This shell closes the belly of a 195 g folding drone and carries its two rear arms; 60,000 are needed a year. From the mid-plane x = 0 and a zero level 3.5 mm above the floor, the frame above meets it at z = 13.6, along a skirt 35 mm wide from y = -31 that widens to 53 mm near the tail at y = 66.7. Each rear arm's eye, 6.4 mm high with an 8.6 mm bore, stands at z = 7 on (±23, 49.5) and swings 122°; a sprung slider in the arm must find a hold at both ends, and the rotor lifts 1.3 N at 79 mm. A 4.1 mm spigot and a 1.7 mm screw join frame and shell on each hinge axis. A battery 31 mm wide slides in from the tail at z = 5.6, as far as y = -2.2, with its latch reaching down to z = 0.4. Cooling air passes beneath it, and 1.5 mm pads go under the feet. Ahead of the battery, two more 1.7 mm screws at (±12, -8) join frame and shell. The battery plugs into a contact block, whose flange, 15 mm wide and 1 mm thick, stands at y = -4.25 with its lower edge at z = 11. A video module lies at z = 12.4 on two screws at (-12, -21.8) and (-12, -14.2), and under it a flow camera 9 mm square looks down through the floor at (0, -18.5). A driver must reach four screws of the upper shell through the floor, at (±13.8, -27) and (±12, 62). Folded, each arm's motor seat, 21 mm across, rests against the flank with its middle at (±30, -29.3).

Posts, battery rails and floor are wanted in one piece at 60,000 a year, so I mould it in ABS with 1.2 mm walls. Everything opens up or down, and the mould needs no slides.

Each hinge post is 8.4 mm across, 0.2 less than the bore. Two notches, 1.05 mm deep with 40° flanks, lie 1.5° beyond the arm's stops, so the slider draws the arm against them. At a notch 1.2 mm of wall remains over the screw well. The ring inside the notches, 6.3 by 3.95 mm, sees about 5 MPa from 1.3 N at 79 mm.

A keel 16.4 mm wide drops to z = 0 under the battery. It holds the latch, has a window for the latch's barb, and serves as the air duct, with twelve slots in its floor. The battery slides on two narrow rails. The four feet are hollow, which keeps their walls even and avoids sink marks.

The model, in CadQuery:

```python
"""Lower shell."""

import cadquery as cq
import math

WALL = 1.2
DRAFT = 1.0
FINE_DRAFT = 0.6
CORNER_R, ROOT_R = WALL / 2, 0.4  # inside corners between walls, and at the roots of ribs and bosses
SHUT_OFF = 3  # lean of an opening's edges, where steel shuts on steel
PILOT_D = 1.4
CLEAR_D = 2.0
BOSS_D = 3.6
WELL_D = 3.8
PILOT_DEPTH = 4.6
WELL_BOSS_D = 5.8
STANCE = 3.5
BELLY_Z = 4.2
LOW_SPLIT = 13.6
BOW_Y = -31
TAIL_Y = 66.7
HIP_Y = 42
HULL_HALF = 17.6
LOWER_PLAN = [(HULL_HALF, BOW_Y, 3), (HULL_HALF, 55), (20.8, 55.2), (26.6, 62.4, 1.5), (24.5, TAIL_Y, 2)]
BOW_SLOPE = [(-23, BELLY_Z), (BOW_Y, 10.5)]
SHELL_SCREWS = [(23, -42.6, 29.8), (13.8, -27, 33.3), (12, 62, 33.2)]  # with the height of the head's seat
BELLY_SCREW, FEET, PAD_H = (12, -8), [(11, 1.5), (11, 55)], 1.5
KEEL_Y, KEEL_HALF, KEEL_Z = -10, 8.2, 0  # an air duct under the battery, in which its runners and latch slide
GUIDE_RIBS = (4, 20, 36)
BELLY_VENTS, BELLY_VENT, BOW_VENTS, BOW_VENT = range(-4, 44, 4), (10, 1.6), range(-3, 10, 4), (2.4, 7)
PARTITION = (15.85, 16.75)
VIDEO_Y, VIDEO_Z, VIDEO_SCREWS, FLOW_Y = -18, 12.4, [(-12, -21.8), (-12, -14.2)], -18.5
REAR_PIVOT, REAR_Z, REAR_WAY = (23, 49.5), 7, -1
REAR_OFFSET, REAR_LEAN, REAR_MOTOR, REAR_FOLD = 6, 22, (7, 78.8), 122
ARM_HALF = 5.1
KNEE_R = 40
POST_D = 8.4
POST_HOLLOW = 4.2
POST_DRAFT = 0.8
THRUST_D = 10.4
HINGE_GAP = 0.2
SPIGOT = 1.2
POST_ROOT_R = 0.5
SEAT_R = 10.5
NOTCH_DEPTH, NOTCH_FLANK, NOTCH_PAST, NOTCH_RIM_R = 1.05, 40, 1.5, 0.5
DETENT_AIM = 13
PACK_Y = -2.2
PACK_Z = 5.6
PACK = (31, 77, 19.2)
CONTACT_Z = 14.5
PLUG_Y = PACK_Y - 0.3
BARB_Y = 63.6
BARB_HALF = 4
LATCH_PLAY = 0.3
SIDES = (1, -1)


def slope(angle):
    return math.tan(math.radians(angle))


def turned(x, y, angle):
    c, s = math.cos(math.radians(angle)), math.sin(math.radians(angle))
    return x * c - y * s, x * s + y * c


def both(half):
    """A symmetric outline from its +x half."""
    return [*half, *((-p[0], *p[1:]) for p in reversed(half) if p[0])]


def sided(points, side):
    return [(side * p[0], *p[1:]) for p in points]


def pairs(points):
    return [p for side in SIDES for p in sided(points, side)]


def oblong(x0, x1, y0, y1, r=0):
    return [(x0, y0, r), (x1, y0, r), (x1, y1, r), (x0, y1, r)]


def centred(half_x, half_y, r=0):
    return oblong(-half_x, half_x, -half_y, half_y, r)


def outline(points, z=0.0, inset=0.0):
    """A closed wire through corners (x, y) or (x, y, radius), set in by inset."""
    if sum(a[0] * b[1] - a[1] * b[0] for a, b in zip(points, [*points[1:], points[0]])) < 0:
        points = points[::-1]
    spots, corners = [cq.Vector(p[0], p[1], z) for p in points], []
    for k, p in enumerate(points):
        a, b = (spots[k] - spots[k - 1]).normalized(), (spots[(k + 1) % len(spots)] - spots[k]).normalized()
        corner = spots[k] + cq.Vector(-a.y - b.y, a.x + b.x, 0) * (inset / (1 + a.dot(b)))
        turn = math.atan2(a.cross(b).z, a.dot(b))
        if len(p) > 2 and p[2]:
            r = max(p[2] - math.copysign(1, turn) * inset, 0.2)
            reach = r * math.tan(abs(turn) / 2)
            corners.append((corner - a * reach, corner + (b - a).normalized() * (math.hypot(r, reach) - r), corner + b * reach))
        else:
            corners.append((corner,))
    edges = []
    for here, after in zip(corners, [*corners[1:], corners[0]]):
        if len(here) == 3:
            edges.append(cq.Edge.makeThreePointArc(*here))
        edges.append(cq.Edge.makeLine(here[-1], after[0]))
    return cq.Wire.assembleEdges(edges)


def slab(points, z0, z1, draft=DRAFT, inset=0.0):
    """An outline drawn from z0 to z1, narrowing by the draft on its way."""
    start = outline(points, z0, inset)
    if draft:
        end = outline(points, z1, inset + abs(z1 - z0) * slope(draft))
        return cq.Workplane(obj=cq.Solid.makeLoft([start, end], True))
    return cq.Workplane(obj=cq.Solid.extrudeLinear(start, [], cq.Vector(0, 0, z1 - z0)))


def peg(x, y, z0, z1, d, draft=DRAFT):
    """A round boss or core pin, d across at z0, narrowing toward z1."""
    height = abs(z1 - z0)
    (low, r_low), (_, r_high) = sorted([(z0, d / 2), (z1, d / 2 - height * slope(draft))])
    if draft:
        return cq.Workplane(obj=cq.Solid.makeCone(r_low, r_high, height, cq.Vector(x, y, low)))
    return cq.Workplane(obj=cq.Solid.makeCylinder(d / 2, height, cq.Vector(x, y, low)))


def block(x0, x1, y0, y1, z0, z1):
    corner = (min(x0, x1), min(y0, y1), min(z0, z1))
    return cq.Workplane("XY", origin=corner).box(abs(x1 - x0), abs(y1 - y0), abs(z1 - z0), centered=False)


def across(points, x0, x1):
    """A side outline (y, z) drawn along x."""
    return cq.Workplane("YZ", origin=(x0, 0, 0)).polyline(points).close().extrude(x1 - x0)


def together(*bodies):
    """Several bodies on one stack, to be joined or cut in one go."""
    return cq.Workplane().newObject([solid for body in bodies for solid in body.solids().vals()])


def edges_at(shape, z):
    """The edges of a shape that lie at height z."""
    return [edge for edge in shape.edges().vals() if all(abs(edge.positionAt(t).z - z) < 1e-4 for t in (0, 0.5, 1))]


def footed(shape, z, radius=ROOT_R):
    """A rib, boss or wall that is rounded into the floor or roof at height z, in which its nearer end lies."""
    half = 200
    plate = block(-half, half, -half, half, z, z + math.copysign(20, z - shape.val().BoundingBox().center.z))
    joined = plate.union(shape)
    root = [edge for edge in edges_at(joined, z) if edge.Length() < half]
    return joined.newObject(root).fillet(radius).cut(plate)


def on_body(side, points):
    """Points of an arm's plan, in the body's plan."""
    return [(side * (REAR_PIVOT[0] + p[0]), REAR_PIVOT[1] + REAR_WAY * p[1], *p[2:]) for p in points]


def on_root(along, out):
    """A point so far along the open arm's straight root and so far outboard of its middle."""
    return turned(out, along, -REAR_LEAN - REAR_FOLD)


def on_detent(along, out=0.0, turn=0.0):
    """A point so far along the detent's channel, which runs from the hinge toward the arm's middle line."""
    lean = math.radians(REAR_LEAN)
    reach = KNEE_R * math.tan(lean / 2)
    straight, knee_y = REAR_OFFSET / math.sin(lean) - reach, REAR_OFFSET / math.tan(lean) + reach
    left = lean - (DETENT_AIM - straight) / KNEE_R
    x, y = REAR_OFFSET - KNEE_R * (1 - math.cos(left)), knee_y - KNEE_R * math.sin(left)
    return turned(out, along, -math.degrees(math.atan2(x, y)) - turn)


def hinge_post(side, top):
    """A post on the collar that the eye stands on, with a notch for the folded and one for the open arm."""
    r, height, apex = POST_D / 2, top - REAR_Z, POST_D / 2 - NOTCH_DEPTH
    notches = []
    for turn in (-NOTCH_PAST, REAR_FOLD + NOTCH_PAST):
        vee = [on_detent(apex + abs(out) * slope(NOTCH_FLANK), out, turn) for out in (-2, 0, 2)]
        notches.append(cq.Face.makeFromWires(outline([(side * x, REAR_WAY * y) for x, y in vee])))
    disc = cq.Face.makeFromWires(cq.Wire.makeCircle(r, cq.Vector(0, 0, 0), cq.Vector(0, 0, 1)))
    plan = disc.cut(*notches).clean().Faces()[0]
    rims = [v for v in plan.Vertices() if math.hypot(v.X, v.Y) > r - 0.1 and abs(v.Y) > 0.1]
    foot, tip = plan.fillet2D(NOTCH_RIM_R, rims).outerWire(), r - height * slope(POST_DRAFT)
    envelope = (
        cq.Workplane("XZ")
        .polyline([(0, 0), (tip + 1, 0), (tip + 1, height - 1.4), (tip - 0.4, height), (0, height)])
        .close()
        .revolve(360, (0, 0, 0), (0, 1, 0))
    )
    post = (
        cq.Workplane(obj=cq.Solid.makeLoft([foot, foot.scale(tip / r).translate(cq.Vector(0, 0, height))], True))
        .intersect(envelope)
        .union(peg(0, 0, -HINGE_GAP - 0.3, 0, THRUST_D, 0))
    )
    root = [edge for edge in edges_at(post, 0) if edge.positionAt(0.5).Length < r + 0.1]
    return post.newObject(root).fillet(POST_ROOT_R).translate((side * REAR_PIVOT[0], REAR_PIVOT[1], REAR_Z))


def rest_pad(side, top, foot, root):
    """A rib on the flank against which the folded arm's motor seat comes to rest."""
    x, y = REAR_PIVOT[0] + REAR_MOTOR[0] - SEAT_R, REAR_PIVOT[1] + REAR_WAY * REAR_MOTOR[1]
    return slab(sided(oblong(root, x, y - 0.6, y + 0.6), side), top, foot, -DRAFT * REAR_WAY)


def battery_door(z0, z1):
    """The opening at the tail for the battery."""
    return slab(oblong(-PACK[0] / 2 - 0.3, PACK[0] / 2 + 0.3, 60, 75), z0, z1, -3)


def bay_ribs(z, end):
    """From the parting z to the bay's floor: the battery's guides and forward stops, and the partitions."""
    (x, y), guide = BELLY_SCREW, PACK[0] / 2 + 0.25
    ribs = []
    for side in SIDES:
        for at in GUIDE_RIBS:
            ribs.append(slab(sided(oblong(guide, 17, at, at + 1), side), z, end - 0.5, -0.5))
        for plan in (oblong(x - WALL / 2, x + WALL / 2, y + 1, PACK_Y), oblong(*PARTITION, HIP_Y - 2, 58)):
            ribs.append(footed(slab(sided(plan, side), z, end - 0.5, -0.5), end))
    return ribs


def belly(inset=0.0):
    (y0, z0), (y1, z1) = BOW_SLOPE
    lift, plan = inset * 1.3, [(x, y, *(max(r, inset + CORNER_R + 0.3) for r in radius)) for x, y, *radius in LOWER_PLAN]
    bow = [(y0 + 1 + inset * 0.2, z0 - 0.8 + lift), (2 * y1 - y0, 2 * z1 - z0 + lift), (2 * y1 - y0, 0), (y0 + 1 + inset * 0.2, 0)]
    tub = slab(both(plan), LOW_SPLIT + inset, BELLY_Z + inset, 0.8, inset).cut(across(bow, -30, 30))
    if inset:
        return tub.faces().filter(lambda face: face.normalAt().z < -0.5).edges().fillet(CORNER_R)
    return tub.faces("<Z").edges().filter(lambda edge: abs(edge.Center().x) > 15 and edge.Center().y < 40).chamfer(0.7)


def hinge_pocket(side):
    """The room in which a rear arm swings; its back wall is the stop, and its two open ends lean more."""
    foot, top, sections = REAR_Z - HINGE_GAP, LOW_SPLIT + 1, []
    for z in (foot, top):
        lean = (z - foot) * slope(SHUT_OFF)
        back = [on_root(along, ARM_HALF + out) for along, out in ((4.5, 0), (11, 0), (12.2, 0.6 * lean), (22, 2 * lean))]
        plan = [(-6.3, -5.6), (-2.3, -5.85), *back, (15, 13 + lean), (-5.5, 13 + lean), (-5.5, 8), (-6.3, 8)]
        sections.append(outline(on_body(side, plan), z, (foot - z) * slope(FINE_DRAFT)))
    return cq.Workplane(obj=cq.Solid.makeLoft(sections, True))


def keel(inset=0.0):
    """The duct along the belly; with inset, the room in it, which is open at the tail."""
    plan = both([(KEEL_HALF, KEEL_Y, 2), (KEEL_HALF, 75 if inset else TAIL_Y - 0.45)])
    duct = slab(plan, KEEL_Z + inset, BELLY_Z + 0.3 + 1.2 * inset, -SHUT_OFF, inset)
    return duct.faces("<Z").edges().fillet(CORNER_R)


def plug_holders():
    """Two slotted posts for the contact block's flange, each with a rib ahead of it."""
    floor = BELLY_Z + WALL
    posts = [(oblong(6.2, 8.6, PLUG_Y - 3.3, PLUG_Y - 0.1), CONTACT_Z + 3.5), (oblong(6.2, 7.2, PLUG_Y - 5.1, PLUG_Y - 3), CONTACT_Z + 1.5)]
    outside = block(-20, 20, -20, 20, -5, floor - 0.5).cut(keel(WALL / 2))
    return [slab(sided(plan, side), top, KEEL_Z, -0.5).cut(outside) for side in SIDES for plan, top in posts]


def make_lower_shell():
    """Belly with the battery bay's floor, the keel, the rear hinges' posts and four feet."""
    floor, (bx, by), sole, socket = BELLY_Z + WALL, BELLY_SCREW, PAD_H - STANCE, LOW_SPLIT - SPIGOT
    shell = belly().union(together(
        keel(),
        footed(keel(), BELLY_Z, CORNER_R).cut(block(-20, 20, TAIL_Y - 1.5, 80, -5, 10)),
        *(footed(peg(x, y, floor - 0.5, sole, 7.4, 3), BELLY_Z, CORNER_R) for x, y in pairs(FEET)),
    ))
    shell = shell.cut(together(belly(WALL), keel(WALL), *map(hinge_pocket, SIDES), battery_door(floor, LOW_SPLIT + 1)))

    for side in SIDES:
        x, y = side * REAR_PIVOT[0], REAR_PIVOT[1]
        lug = sided([(15.9, 37.5), (22, 37.5, 2), (28.6, 45, 6), (28.6, 53.5, 8), (25.2, 61.4), (20.9, 56), (15.9, 56)], side)
        stop = [on_root(a, ARM_HALF + o) for a, o in ((3.3, 0), (12, 0), (12, 1.2), (3.3, 1.2))]
        shell = shell.union(together(
            slab(lug, floor - 0.2, REAR_Z - HINGE_GAP, 0),
            hinge_post(side, LOW_SPLIT),
            rest_pad(side, LOW_SPLIT, 11, 16.6),
            slab(on_body(side, stop), floor - 0.2, LOW_SPLIT, 0.5),
        ))
        shell = shell.cut(together(
            peg(x, y, socket, LOW_SPLIT + 1, POST_HOLLOW, 0),
            peg(x, y, 3, LOW_SPLIT, CLEAR_D, 0),
            peg(x, y, socket - WALL, 3, WELL_D, -DRAFT),
        ))

    rail = [(0, floor - 0.3), (TAIL_Y - 0.5, floor - 0.3), (TAIL_Y - 0.5, floor), (TAIL_Y - 4, PACK_Z), (0, PACK_Z)]
    shell = shell.union(together(
        *(footed(peg(side * bx, by, LOW_SPLIT, floor - 0.5, WELL_BOSS_D, -DRAFT), floor) for side in SIDES),
        *(footed(peg(x, y, VIDEO_Z, BELLY_Z, BOSS_D, -DRAFT), floor) for x, y in VIDEO_SCREWS),
        footed(slab(oblong(12, 13, VIDEO_Y - 2, VIDEO_Y + 2), VIDEO_Z, floor - 0.5, -0.5), floor),
        *(across(rail, side * 7.4, side * 8.4) for side in SIDES),
        *bay_ribs(LOW_SPLIT, floor),
        *plug_holders(),
        slab(centred(5.6, 5.6, 1.2), floor - 0.3, floor + 1.5, 0).translate((0, FLOW_Y, 0)),
    ))

    # Hollow feet, screw wells, the flow camera's pocket, the latch's window, a driver's way to four shell screws, and vents
    return shell.cut(together(
        *(peg(x, y, floor + 1, sole + WALL, 4.8, 3).faces("<Z").edges().fillet(CORNER_R) for x, y in pairs(FEET)),
        *(peg(side * bx, by, 3, 15, CLEAR_D, 0) for side in SIDES),
        *(peg(side * bx, by, LOW_SPLIT - WALL, 3, WELL_D, -DRAFT) for side in SIDES),
        *(peg(x, y, VIDEO_Z, VIDEO_Z - PILOT_DEPTH, PILOT_D, FINE_DRAFT) for x, y in VIDEO_SCREWS),
        block(-7.6, 7.6, PLUG_Y - 2.35, PLUG_Y - 1.15, CONTACT_Z - 3.5, 20),
        slab(centred(4.65, 4.65), floor, floor + 2, 0).translate((0, FLOW_Y, 0)),
        peg(0, FLOW_Y, 3, floor + 1, 5.5, 0),
        slab(oblong(-BARB_HALF - 0.8, BARB_HALF + 0.8, BARB_Y - 6, BARB_Y + LATCH_PLAY, 0.5), -1, floor, 0),
        *(peg(x, y, 3, LOW_SPLIT, WELL_D, 0) for x, y, _ in pairs(SHELL_SCREWS[1:])),
        *(slab(oblong(-BELLY_VENT[0] / 2, BELLY_VENT[0] / 2, y, y + BELLY_VENT[1], 0.7), -1, floor, 0) for y in BELLY_VENTS),
        *(slab(oblong(x - BOW_VENT[0] / 2, x + BOW_VENT[0] / 2, BOW_Y + 2, BOW_Y + 6, 0.7), 3, LOW_SPLIT, 0) for x in BOW_VENTS),
    ))


result = make_lower_shell()
```
